Design the left support of a syringe pump's drive. It stands on the deck, and a plate under the deck can be drilled to suit it. Datum: the foot of its inner face, below the screw.

- The screw's axis is 10 mm up. Its floating ball bearing, 13 mm outside and 4 mm wide, sits flush with the inner face.
- The screw ends 16.5 mm in. It carries a pulley 12.2 mm across, already fitted when the block slides on.
- A 6 mm belt, centred 13 mm in, runs down from the pulley, leaning 20° to the rear. It must be fitted and changed with the block in place, and be covered in use.
- Two 5.97 mm rods, 34 mm each side of the screw and at its height, end 21 mm in and must be free lengthwise. They bring up to 60 N vertically.
- Bush tails of 7.9 mm slide along the rods and enter by 9.5 mm.
- The housing leaves 35 mm of length.
- Spills are likely; 1,500 a year.

Rods and bearing must line up, so I mill the block from 6061-T6 and bore all three seats from the inner face in one holding. It is 25 mm long, 90 wide and 19 high, and anodised against spills.

The belt's room is 34 mm wide and 18 high, open below and through the outer face. A finger can push the belt on to its pulley there. A 1 mm recess takes a sunk cover on two M3 screws. The room leaves a 5.5 mm inner wall, enough for the 4 mm bearing. The 13 mm seat opens into the room, so the 12.2 mm pulley passes through it. The roof is only 1 mm thick and carries no load.

The rod bores are 6 mm, a sliding fit, and 0.5 mm deeper than the rods reach. Their mouths open to 8.6 mm for 10 mm, which clears the bush tails. Two M4 threads and two 3 mm dowel holes in the underside fix the block.

The part in build123d (millimetres):

```python
"""End block. Origin: the foot of the inner face."""

import math
from build123d import *

SHEET = 1
DECK_Z = 85
BLOCK_D = 90
AXIS_Z = DECK_Z + 10
END_L = 25
END_H = 19
BLOCK_R = 2
LEAD_IN = 0.3
END_SCREWS = [(-13, y) for y in (-25, 25)]
END_DOWELS = [(-5, y) for y in (-23, 23)]
BLOCK_THREAD = 11.5
DOWEL_D = 3
DOWEL_IN = 6.5
DOWEL_SEAT = DOWEL_D - 0.03
ROD_BORE, ROD_Y = 6, 34
ROD_IN_END = 21
BUSH_TAIL = 10
BUSH_RECESS_D = 8.6
FLOAT_BEARING = (5, 13, 4)
END_BORE_DEPTH = 8
BELT_ROOM_L, BELT_ROOM_W, BELT_ROOM_H, BELT_ROOM_R = 19.5, 34, 18, 7.5
COVER_W, COVER_R, COVER_PLAY, COVER_SCREW_Y, COVER_THREAD = 52, 7, 0.25, 21.5, 6
COVER_SCREWS = [(y, BELT_ROOM_H / 2) for y in (-COVER_SCREW_Y, COVER_SCREW_Y)]
PITCH = {2: 0.4, 3: 0.5, 4: 0.7, 5: 0.8, 6: 1}
DOWN = (0, 0, -1)
LEFT = (-1, 0, 0)
RIGHT = (1, 0, 0)


def facing(origin, way):
    """The place at origin whose z points along way; its x points down, or to the right if way is upright."""
    return Plane(origin, x_dir=RIGHT if way[2] else DOWN, z_dir=way).location


def turned(*outline):
    """A solid of revolution about z from (radius, z) corners."""
    with BuildPart() as body:
        with BuildSketch(Plane.XZ):
            Polygon(*outline, align=None)
        revolve(axis=Axis.Z)
    return body.part


def drill_point(d):
    return d / 2 / math.tan(math.radians(70))


def tap_drill(size):
    return round(size - PITCH[size], 1)


def pilot_depth(size, depth):
    """A tap drill goes two pitches past the thread."""
    return depth + 2 * PITCH[size]


def bore(d, depth, pointed=False, lead_in=LEAD_IN):
    """The room of a blind hole with a lead-in, from z = 0 down."""
    return turned((0, 0), (d / 2 + lead_in, 0), (d / 2, -lead_in), (d / 2, -depth), (0, -depth - pointed * drill_point(d)))


def reamed(d, depth):
    """The room of a reamed blind hole, whose flat-bottomed pilot goes 0.6 further."""
    pilot = d / 2 - 0.1
    return turned((0, 0), (d / 2 + LEAD_IN, 0), (d / 2, -LEAD_IN), (d / 2, -depth), (pilot, -depth), (pilot, -depth - 0.6), (0, -depth - 0.6))


def tapped(size, depth):
    """The room of a blind tapped hole."""
    r, core, deep = size / 2, tap_drill(size) / 2, pilot_depth(size, depth)
    return turned((0, 0), (r + LEAD_IN, 0), (r, -LEAD_IN), (r, -depth), (core, -depth), (core, -deep), (0, -deep - drill_point(2 * core)))


def belt_room():
    """The belt's room in plan; it runs out through the end block's outer face."""
    with BuildSketch() as room:
        with Locations((BELT_ROOM_L - END_L, 0)):
            RectangleRounded(BELT_ROOM_L + BELT_ROOM_R, BELT_ROOM_W, BELT_ROOM_R, align=(Align.MAX, Align.CENTER))
    return room.sketch


def cover_recess():
    """The cover's recess in the end block's outer face; it runs out through the underside."""
    r = COVER_R + COVER_PLAY
    with BuildSketch(Plane.YZ.offset(-END_L)) as recess:
        with Locations((0, BELT_ROOM_H)):
            RectangleRounded(COVER_W + 2 * COVER_PLAY, BELT_ROOM_H + r, r, align=(Align.CENTER, Align.MAX))
    return recess.sketch


axis = AXIS_Z - DECK_Z
with BuildPart() as block:
    Box(END_L, BLOCK_D, END_H, align=(Align.MAX, Align.CENTER, Align.MIN))
    fillet(block.edges().filter_by(Axis.X).group_by(Axis.Z)[-1], BLOCK_R)
    # Seat of the floating bearing; the pulley passes through it
    with Locations(facing((0, 0, axis), RIGHT)):
        add(reamed(FLOAT_BEARING[1], END_BORE_DEPTH - 0.6), mode=Mode.SUBTRACT)
    with Locations(*[facing((0, y, axis), RIGHT) for y in (-ROD_Y, ROD_Y)]):
        add(reamed(ROD_BORE, ROD_IN_END + 0.5), mode=Mode.SUBTRACT)
        add(bore(BUSH_RECESS_D, BUSH_TAIL), mode=Mode.SUBTRACT)
    # Room for the belt, its cover, screws and dowels
    extrude(belt_room(), BELT_ROOM_H, mode=Mode.SUBTRACT)
    extrude(cover_recess(), SHEET, dir=RIGHT, mode=Mode.SUBTRACT)
    with Locations(*[facing((SHEET - END_L, *at), LEFT) for at in COVER_SCREWS]):
        add(tapped(3, COVER_THREAD), mode=Mode.SUBTRACT)
    for places, hole in ((END_SCREWS, tapped(4, BLOCK_THREAD)), (END_DOWELS, reamed(DOWEL_SEAT, DOWEL_IN))):
        with Locations(*[facing((x, y, 0), DOWN) for x, y in places]):
            add(hole, mode=Mode.SUBTRACT)

result = block.part
```
